Ten aluminium fingers, 8 mm thick and 78 mm apart, form one comb of a sack gripper, and two of these parts tie their upright back edges together, 92 mm apart in height. Two swing arms, 440 mm apart and central to the comb, carry it; their faces stand 15 mm behind the fingers' edges and have 9 mm holes at each part's height. With half a 50 kg sack on the comb at twice gravity, each part takes about 620 N toward or away from the arms and 245 N downward, shared evenly by the ten fingers; the gripper's mass is tight, and 2,400 are needed a year.

The gap between fingers and arms is 15 mm, so a 15 mm square bar fills it and touches both without packers. The fingers span 9 x 78 + 8 = 710 mm. At 730 mm the bar leaves 10 mm beyond each outer finger for the weld.

Each finger passes on 62 N of the 620 N. Midway between the arms this bends the bar with only 8 N m, or 14 MPa. At the arms the bending is 11.4 N m, since two fingers stand 53 and 131 mm beyond each, and an M8 hole leaves only 7 mm of width, which gives 43.5 MPa. The downward load adds 9.5 MPa at the corners there, 53 MPa in all. Aluminium 6061 bears that even where welding has softened it, and it welds to the fingers and keeps the comb light.

The bar is sawn from stock. Its two M8 threads go right through, 220 mm either side of the middle. They are made after welding, in a jig, because the heat pulls the comb out of shape and the threads must still meet the arms.

The model, in CadQuery:

```python
"""Finger bar."""

import cadquery as cq

SWING_Y = 220
BAR = 15
BAR_L = 730

BAR_HOLES = [(0, -SWING_Y), (0, SWING_Y)]

bar = (
    cq.Workplane("XY")
    .box(BAR, BAR_L, BAR)
    .faces(">Z")
    .workplane(origin=(0, 0, 0))
    .pushPoints(BAR_HOLES)
    .hole(8)
)

result = bar
```
